Output member of a waterproof micro servo, from last gear to horn. Heights in mm from the gear's underside.

- Driving pinion: 8 teeth, module 0.3, 20 degrees, shift 0.55, tip 3.24, centres 5.6, height −0.2 to 3.15; ratio about 3.6.
- Fixed bush: bore 6.0, outside 8, height 3.25 to 4.45; it also takes upward pulls.
- A 6 x 1 O-ring seals on this part, 4.45 to 5.65.
- Horn: 25 teeth, 5.9 across, 6.15 to 10.05, M3 screw; no water may enter by the screw.
- Spindle from below: 1.42 across, 2.7 deep, with a flat 0.55 off axis over the last 1.1.
- Radial stop pin opposite the mesh at neutral: shank 1.22 x 2.0, axis at 0.95, head 1.48 wide from radius 3.7 to 5.2.
- Travel 95 degrees each way; stall 0.314 N·m, horn pull 31 N.
- Light; 50,000 a year.

Gear, journal and horn spline are one piece of 7075-T6, so no joint between teeth and spline carries the 0.314 N·m and the weight stays low. It is turned from bar, and the diameters step so that each cutter can run out.

- The gear has 29 teeth with a root circle of 7.72 mm. The thrust hub above it is 7.3 mm, so the hob passes over it.
- The journal is 5.97 mm for the 6.0 mm bush, and anodised where the O-ring rubs.
- A relief of 5.2 mm under the spline, whose root is 5.3 mm, lets its broach run out.

The M3 thread is blind, 4.5 mm deep. About 0.8 mm of metal stays between its drill point and the spindle's socket, which keeps water out.

The socket is 1.40 mm, 0.02 mm tight, and ends in a D that sets the spindle's angle. A 1.5 mm slot takes the stop pin's head. It cuts through the teeth, but within 95 degrees of travel that part of the rim never meets the pinion.

CAD program (CadQuery, mm):

```python
"""Output gear."""

import math
import cadquery as cq

DECK_TOP = 15.5
BREAK = 0.1
MODULE, PRESSURE_ANGLE = 0.3, 20
OUTPUT_WHEEL = (29, -0.38, 9.07)  # count, shift, tip_d
BACKLASH = 0.01  # off each gear's teeth
FACE_1, FACE_2, FACE_3, FACE_4, WHEEL_GAP, FOOT, END_FLOAT = 0.5, 0.7, 1.5, 3.05, 0.2, 0.05, 0.1
WHEEL_1_Z = DECK_TOP + WHEEL_GAP - FOOT
WHEEL_2_Z = WHEEL_1_Z + FACE_1 + WHEEL_GAP
WHEEL_3_Z = WHEEL_2_Z + FACE_2 + WHEEL_GAP
OUTPUT_Z = WHEEL_3_Z + FACE_3 + WHEEL_GAP
BUSH_Z = OUTPUT_Z + FACE_4 + WHEEL_GAP
SPINDLE_BORE = 1.4
SPLINE_TEETH, SPLINE_D, SPLINE_ROOT_D, SPLINE_LAND = 25, 5.9, 5.3, 0.2
SPLINE_Z, SPLINE_TOP, SPLINE_CHAMFER = 25.1, 29.0, 0.45
HORN_THREAD, HORN_THREAD_L, TAP_DRILL, TAP_DRILL_L, HORN_SINK_D, DRILL_POINT = 3.0, 4.5, 2.5, 5.3, 3.9, 118
RELIEF_D, RELIEF_W, HUB_D = 5.2, 0.5, 7.3
JOURNAL_D = 5.97
SOCKET_L, KEY_L, KEY_FLAT, CHIP_ROOM = 2.7, 1.1, 0.55, 0.2
SLOT_W = 1.5
LUG_SEAT = 3.7
LUG_REACH = 5.2
STOP_PIN_D = 1.2
STOP_PIN_L = 2.0
STOP_PIN_Z = 0.95


def polar(r, angle):
    return r * math.cos(angle), r * math.sin(angle)


def d_outline(diameter, flat):
    """A circle with one flat, this far toward +x from its centre."""
    r = diameter / 2
    half_flat = math.sqrt(r**2 - flat**2)
    return cq.Workplane("XY").moveTo(flat, half_flat).threePointArc((-r, 0), (flat, -half_flat)).close()


def half_tooth(teeth, r, thinning=BACKLASH):
    """Half the angle that a tooth takes up at this radius."""
    count, shift, _ = teeth
    angle, pitch_r = math.radians(PRESSURE_ANGLE), MODULE * count / 2
    thickness = MODULE * (math.pi / 2 + 2 * shift * math.tan(angle)) - thinning
    slope = math.acos(min(pitch_r * math.cos(angle) / r, 1))
    return thickness / (2 * pitch_r) + math.tan(angle) - angle - math.tan(slope) + slope


def toothed_outline(teeth):
    """Involute teeth, the first on +x."""
    count, shift, tip_d = teeth
    base_r = MODULE * count / 2 * math.cos(math.radians(PRESSURE_ANGLE))
    root_r, tip_r = MODULE * (count - 2.5 + 2 * shift) / 2, tip_d / 2
    foot_r, step = max(base_r, root_r), 2 * math.pi / count
    mid_r = (foot_r + tip_r) / 2

    def flank(r, tooth, side):
        return polar(r, tooth * step + side * half_tooth(teeth, r))

    outline = cq.Workplane("XY").moveTo(*flank(root_r, 0, -1))
    for k in range(count):
        if foot_r > root_r:
            outline = outline.lineTo(*flank(foot_r, k, -1))
        outline = (
            outline.threePointArc(flank(mid_r, k, -1), flank(tip_r, k, -1))
            .threePointArc(polar(tip_r, k * step), flank(tip_r, k, 1))
            .threePointArc(flank(mid_r, k, 1), flank(foot_r, k, 1))
        )
        if foot_r > root_r:
            outline = outline.lineTo(*flank(root_r, k, 1))
        outline = outline.threePointArc(polar(root_r, (k + 0.5) * step), flank(root_r, k + 1, -1))
    return outline.close()


def turned(profile):
    """The solid that a half section of (radius, z) corners sweeps about z."""
    return cq.Workplane("XZ").polyline(profile).close().revolve(360, (0, 0, 0), (0, 1, 0))


def shaft_profile():
    """(radius, z) from the top down: relief, journal, thrust hub."""
    spline_r, relief_r, journal_r, hub_r = SPLINE_D / 2, RELIEF_D / 2, JOURNAL_D / 2, HUB_D / 2
    relief, hub = (z - OUTPUT_Z for z in (SPLINE_Z - RELIEF_W, BUSH_Z - END_FLOAT))
    return [(0, spline_z), (relief_r, spline_z), (relief_r, relief), (spline_r, relief), (journal_r, relief - 2 * BREAK),
            (journal_r, hub), (hub_r, hub), (hub_r, FACE_4), (0, FACE_4)]


def spline_outline():
    """Corners of the 25T serration: vee grooves between narrow lands."""
    step, half_land = 2 * math.pi / SPLINE_TEETH, SPLINE_LAND / SPLINE_D
    tooth = ((SPLINE_D / 2, -half_land), (SPLINE_D / 2, half_land), (SPLINE_ROOT_D / 2, step / 2))
    return [polar(r, k * step + a) for k in range(SPLINE_TEETH) for r, a in tooth]


def drilled(diameter, depth):
    """A hole along +z, with the drill's point."""
    r = diameter / 2
    return turned([(0, 0), (r, 0), (r, depth), (0, depth + r / math.tan(math.radians(DRILL_POINT / 2)))])


top, spline_z = SPLINE_TOP - OUTPUT_Z, SPLINE_Z - OUTPUT_Z
spline_l = top - spline_z

# The spline, with its top corners chamfered at 45 degrees
chamfer_r = SPLINE_D / 2 - SPLINE_CHAMFER
spline = (
    cq.Workplane("XY", origin=(0, 0, spline_z))
    .polyline(spline_outline())
    .close()
    .extrude(spline_l)
    .intersect(turned([(0, top), (chamfer_r, top), (chamfer_r + spline_l, spline_z), (0, spline_z)]))
)

# The spline's broach runs out into a relief above the O-ring
gear = toothed_outline(OUTPUT_WHEEL).extrude(FACE_4).union(turned(shaft_profile())).union(spline)

# Blind horn thread
sink_r, thread_r, drill_r = HORN_SINK_D / 2, HORN_THREAD / 2, TAP_DRILL / 2
drill_point = drill_r / math.tan(math.radians(DRILL_POINT / 2))
gear = gear.cut(
    turned([
        (0, top),
        (sink_r, top),
        (thread_r, top - (sink_r - thread_r)),
        (thread_r, top - HORN_THREAD_L),
        (drill_r, top - HORN_THREAD_L),
        (drill_r, top - TAP_DRILL_L),
        (0, top - TAP_DRILL_L - drill_point),
    ])
)

# Socket for the spindle, which a flat clocks
bore_r = SPINDLE_BORE / 2
gear = (
    gear.cut(drilled(2 * KEY_FLAT, SOCKET_L + CHIP_ROOM))
    .cut(turned([(0, 0), (bore_r + BREAK, 0), (bore_r, BREAK), (bore_r, SOCKET_L - KEY_L), (0, SOCKET_L - KEY_L)]))
    .cut(d_outline(SPINDLE_BORE, KEY_FLAT).extrude(SOCKET_L))
)

# Slot and hole for the stop pin
slot = cq.Workplane("XY").box(LUG_REACH, SLOT_W, FACE_4, centered=(False, True, False)).translate((LUG_SEAT, 0, 0))
pin_hole = (
    drilled(STOP_PIN_D, STOP_PIN_L + BREAK)
    .rotate((0, 0, 0), (0, 1, 0), -90)
    .translate((LUG_SEAT, 0, STOP_PIN_Z))
)
result = gear.cut(slot).cut(pin_hole)
```
